For the rotary table's dividing drive I need a handwheel. The operator feeds arcs by its rim, which takes up to 2.5 N m at the shaft, and should not have to push harder than 50 N. Leave a place for a 10 mm grip bush, 12 mm long, near the rim.

Measure outward from the face of the dial carrier, on which the hub seats:
- The shaft is 14 mm in diameter up to 33 mm, with a 5 mm key reaching 13.5 mm.
- Its M12 thread runs from 36 to 47.5 mm and takes a 2.5 mm washer and a 10.8 mm high nut.
- Behind the face, from -4 mm, lies the carrier's 100 mm flange, then the dial. Fingers need room in front of them.

The wheel comes off for service, after years in coolant. 600 a year, one per table.

The force sets the diameter. At 125 mm, 2.5 N m takes 2.5 / 0.0625 = 40 N. A 100 mm wheel would already need the full 50 N.

I use iron, cast as a blank and turned all over, with a broached keyway and black paint. The hub is 34 mm long, 1 mm more than the shaft's seat, so the nut clamps the wheel and not the shaft.

The rim's back stands 30 mm out from the carrier. Behind it the body narrows to a 64 mm neck, so fingers can close round the rim. The front is dished 11 mm deep; washer and nut are 13.3 mm high and stand out only 2.3 mm.

The bush gets a 10 mm hole through the 15 mm rim at 52.6 mm radius, between dish and edge. Three M5 holes on a 46 mm circle take a puller, for a hub that has rusted on.

The part in CadQuery (millimetres):

```python
"""Handwheel. z runs outward along the shaft; the dial carrier's face, the brief's zero, is at z = 163."""

import cadquery as cq

EDGE = 0.5
PITCH = {4: 0.7, 5: 0.8, 6: 1, 8: 1.25, 10: 1.5, 12: 1.75, 16: 2}  # ISO coarse threads
CORE = {4: 3.3, 5: 4.2, 6: 5, 8: 6.8, 10: 8.5, 12: 10.2, 16: 14}
KEYS = {4: (2.5, 1.8), 5: (3, 2.3)}  # DIN 6885 by width: depth in the shaft, depth in the hub
WORM_SEAT = 14
CARRIER_END = 163
HANDWHEEL_D, NECK_D, RIM_START, RIM_END, DISH_D, DISH_FLOOR_D, DISH_Z = 125, 64, 193, 208, 86, 58, 197
GRIP_AT = (33, -41)
GRIP_BUSH_D = 10
PULLER_PCD = 46


def tapped(body, d, depth):
    """Blind ISO threads in the dish floor, drilled three pitches deeper."""
    floor = cq.Workplane("XY", origin=(0, 0, DISH_Z))
    for diameter, deep in ((d, depth), (CORE[d], depth + 3 * PITCH[d])):
        body = body.copyWorkplane(floor).polarArray(PULLER_PCD / 2, 80, 360, 3).hole(diameter, deep)
    return body


HANDWHEEL = [
    (NECK_D / 2 - EDGE, CARRIER_END),
    (NECK_D / 2, CARRIER_END + EDGE),
    (NECK_D / 2, RIM_START - 9),
    (DISH_D / 2 + 3, RIM_START),
    (HANDWHEEL_D / 2 - 1.5, RIM_START),
    (HANDWHEEL_D / 2, RIM_START + 1.5),
    (HANDWHEEL_D / 2, RIM_END - 1.5),
    (HANDWHEEL_D / 2 - 1.5, RIM_END),
]
HANDWHEEL_INSIDE = [
    (WORM_SEAT / 2 + EDGE, CARRIER_END),
    (WORM_SEAT / 2, CARRIER_END + EDGE),
    (WORM_SEAT / 2, DISH_Z - EDGE),
    (WORM_SEAT / 2 + EDGE, DISH_Z),
    (DISH_FLOOR_D / 2, DISH_Z),
    (DISH_D / 2 - 2, RIM_END - 4),
    (DISH_D / 2 - 1, RIM_END - 1),
    (DISH_D / 2, RIM_END),
]

keyway = cq.Workplane("XY").box(WORM_SEAT / 2 + KEYS[5][1], 5, 500, centered=(False, True, True))

wheel = (
    cq.Workplane("XZ")
    .polyline(HANDWHEEL + HANDWHEEL_INSIDE[::-1])
    .close()
    .revolve(360, (0, 0, 0), (0, 1, 0))
    .cut(keyway)
    .copyWorkplane(cq.Workplane("XY", origin=(0, 0, RIM_END)))
    .pushPoints([GRIP_AT])
    .hole(GRIP_BUSH_D)
)
wheel = tapped(wheel, 5, 8)

result = wheel
```
